A finger lever has to open the autoclave's exhaust valve and leave it open, hands off. One per unit, 4,000 a year.

The valve's stem is 4 mm across and comes up through a 4.2 mm hole in the flat top of a cap; the flat is 18 mm across. The lever hinges on a 2 mm pin through the stem. With the valve shut, the pin's axis is 5.6 mm above the cap's top. The stem must rise by 1.5 to 2.4 mm; a stop inside ends its travel at 2.5 mm. A spring pulls the stem down with 5.3 N, rising by about 1 N per mm. When the lever is down, it may not hold the valve off its seat. Steam blows out at the side of the cap, so the part gets hot and wet.

The stem has to be lifted by pushing against the cap, so the lever's heel is a cam. I fold it from 1 mm 304 into a U that straddles the stem. Laser cutting and a fold over a mandrel suit 4,000 pieces, and polished stainless bears the steam.

The arms are 5 mm apart, so they clear the 4 mm stem and stand on metal outside the 4.2 mm hole. They are 6 mm wide, with a 2.1 mm hole for the pin.

The heel is flat and 7.5 mm from the pin. Upright, it holds the stem 7.5 − 5.6 = 1.9 mm up. Its corners have a 1.5 mm radius and reach 7.7 mm from the pin, so the lever passes a small hump before it settles on the flat, and the spring keeps it there.

Lowered, the closed end leans on the cap at about 22°. The sides are only 3 mm from the pin, so the stem is free to go fully down.

With steam blowing, the lever comes to about 100 °C, and bare steel that hot burns a finger in less than a second. So it is worked with a heat-proof glove of lined silicone; a cloth one would soak up the steam's water and let the heat through. With the lever down, its heel stands more than 5 mm clear of the cap, so a gloved thumb and finger can take it by its sides, 7 mm apart.

The steel stays bare, and a bare finger would still be burnt, so the user has to be told. I ask the designer of the lid's label for a hot-surface mark (ISO 7010 W017), 15 mm high, in the label's corner nearest the valve, about 27 mm from the stem. I ask the writer of the instructions to put this at each step that moves the lever: "Hot. Wear the lined silicone glove." The autoclave may not be sold without both.

The part in FreeCAD (millimetres):

```python
"""Lever. It reaches about 100 C in steam: worked with a heat-proof glove."""

import FreeCAD as App
import Part
from FreeCAD import Vector

LEVER_T = 1
LEVER_W = 6
LEVER_GAP = 5
LEVER_HEEL = 7.5
LEVER_ARM = 7.5
PIN_HOLE = 2.1

side = LEVER_GAP / 2 + LEVER_T
length = LEVER_HEEL + LEVER_ARM


def end_edges(shape, x, axis):
    """The straight edges at x that run along axis."""
    return [
        e
        for e in shape.Edges
        if all(abs(v.X - x) < 1e-6 for v in e.Vertexes)
        and abs(e.tangentAt(e.FirstParameter).dot(axis)) > 0.999
    ]


# each bend has one thickness inside
gap = Part.makeBox(
    length - LEVER_T, LEVER_GAP, LEVER_W, Vector(-LEVER_HEEL, -LEVER_GAP / 2, -LEVER_W / 2)
)
gap = gap.makeFillet(LEVER_T, end_edges(gap, LEVER_ARM - LEVER_T, Vector(0, 0, 1)))

lever = Part.makeBox(length, 2 * side, LEVER_W, Vector(-LEVER_HEEL, -side, -LEVER_W / 2))
lever = lever.makeFillet(2 * LEVER_T, end_edges(lever, LEVER_ARM, Vector(0, 0, 1)))
lever = lever.makeFillet(1.5, end_edges(lever, -LEVER_HEEL, Vector(0, 1, 0)))  # the cam; its flat end holds the valve open

pin_hole = Part.makeCylinder(PIN_HOLE / 2, 40, Vector(0, -20, 0), Vector(0, 1, 0))

result = lever.cut(gap).cut(pin_hole)
Part.show(result)
```
